- Carries a safety laser scanner under the end of a mobile robot.
- Datum: the scanner's vertical axis; heights are from the floor.
- Scanner: 0.56 kg, base 80 × 80, 110 high, hanging by two M5 threads, 9 deep, at 30 to either side and 25 toward the robot's middle. It scans a plane 85 below its base.
- Frame: a steel cross tube 40 × 40 with corners of R4. Its middle lies 42 outward from the axis and its underside is at 250.
- The body shell's lower edge is at 165. The scanned plane must pass clearly below it.
- A floor plate at 290 closes the space above. At the rear end two fan filters hang from it down to 280, over the scanner's screws.
- Load: a knock of 100 N on the scanner.
- Needed: 120 a year.

The scanner hangs mostly beside the cross tube, so a flat plate welded under the tube and reaching inward is enough. It is laser cut from S235, 80 wide like the scanner and 98 long.

Its thickness does two jobs. At 5 mm it puts the scanner's base at 245 and the scanned plane at 160, which is 5 below the shell. It also carries the knock, which is worst at the scanner's foot, 112 below the plate's middle: 100 × 112 / 333 = 34 MPa.

The outer edge stops where the tube's corner radius begins, so the plate lies on flat metal and leaves a groove for the weld.

The two 5.5 holes sit on the free part of the plate, where a key reaches the screw heads in the 40 mm under the floor plate. At the rear the filters leave 30. A 4 mm key with the usual short leg of 25 would need all of that to get in over the 5 high head, so there its short leg is cut to 18: it goes in at 23 above the plate, and stands at 28 when an M5 × 12 screw has left its 7 of thread.

CAD program (FreeCAD, mm):

```python
"""Scanner plate. The origin lies on the scanner's axis at the plate's underside, 245 above the floor; -y points outward, where the plate reaches under the cross tube."""

import FreeCAD as App
import Part
from FreeCAD import Vector

TUBE = 40
TUBE_R = 4
BRACE_Y = (-440, -150, 150, 440)
SCANNER = 80
SCANNER_Y = 398
SCANNER_PLATE_T = 5
CLEAR = {2.5: 2.9, 3: 3.4, 4: 4.5, 5: 5.5, 6: 6.6, 8: 9, 10: 11}

SCANNER_SCREWS = [Vector(side * 30, 25, 0) for side in (-1, 1)]

outer_y = SCANNER_Y - BRACE_Y[-1] - TUBE / 2 + TUBE_R
plate = Part.makeBox(SCANNER, SCANNER / 2 - outer_y, SCANNER_PLATE_T, Vector(-SCANNER / 2, outer_y, 0))
corners = [e for e in plate.Edges if abs(e.CenterOfMass.z - SCANNER_PLATE_T / 2) < 1e-6]
plate = plate.makeFillet(3, corners)

holes = [Part.makeCylinder(CLEAR[5] / 2, SCANNER_PLATE_T + 2, at - Vector(0, 0, 1)) for at in SCANNER_SCREWS]

result = plate.cut(holes)
Part.show(result)
```
